The thrust bearings of a small ball screw sit in a plate's 38 mm bore, their 28 mm outer rings level with its face. What is asked for is the part that keeps them in.

- Of the bearings, it touches the outer rings only. A shim behind the bearings is chosen so that they meet it.
- Four M4 cap screws on a 50 mm circle go through it and the plate into the bearing housing behind.
- A 16 mm spacer turns with the inner rings. It reaches 4 mm out from the plate and ends at a nut of 21 mm diameter.
- A belt pulley begins 12 mm from the plate; the screw heads, 4 mm high, must also fit in there.
- Peak thrust outward: 800 N.
- 500 a year, for a dry cabinet.

Since the shim brings the bearings level with the plate, the cover needs no step and can be a flat ring. I cut it by laser from 3 mm DC01 and zinc plate it; there is nothing to machine.

The bore is 23 mm. That leaves a band of (28 − 23) / 2 = 2.5 mm on the outer ring and 3.5 mm of air round the turning spacer. The nut turns 4 − 3 = 1 mm in front of the cover.

At peak thrust each screw takes 800 / 4 = 200 N, little for M4. The screws pass through 4.5 mm holes, and an outside diameter of 62 mm leaves 3.75 mm of steel beyond them.

Cover and screw heads together stand 3 + 4 = 7 mm off the plate, so 5 mm remain to the pulley.

The model, in build123d:

```python
"""Support cover."""

from math import cos, radians, sin
from build123d import *

def polar(r, angle, about=(0, 0)):
    return about[0] + r * cos(radians(angle)), about[1] + r * sin(radians(angle))


def circle_of(d, count, start=45, about=(0, 0)):
    return [polar(d / 2, start + k * 360 / count, about) for k in range(count)]


CLEAR = {3: 3.4, 4: 4.5, 5: 5.5, 6: 6.6, 8: 9}
SUPPORT_FLANGE = 62
SUPPORT_COVER_T = 3
SUPPORT_HOLES = circle_of(50, 4)


def turned(*steps, bore=0, start=0):
    """Half section about z: each step is (diameter, length), or (diameter, diameter, length) for a cone."""
    line, z = [(bore / 2, start)], start
    for *d, length in steps:
        line += [(d[0] / 2, z), (d[-1] / 2, z + length)]
        z += length
    with BuildSketch(Plane.XZ) as section:
        Polygon(*dict.fromkeys([*line, (bore / 2, z)]), align=None)
    return section.sketch


def pierce(spots, d):
    with Locations(*spots):
        Hole(d / 2)


with BuildPart() as cover:
    revolve(turned((SUPPORT_FLANGE, SUPPORT_COVER_T), bore=23))
    pierce(SUPPORT_HOLES, CLEAR[4])

result = cover.part
```
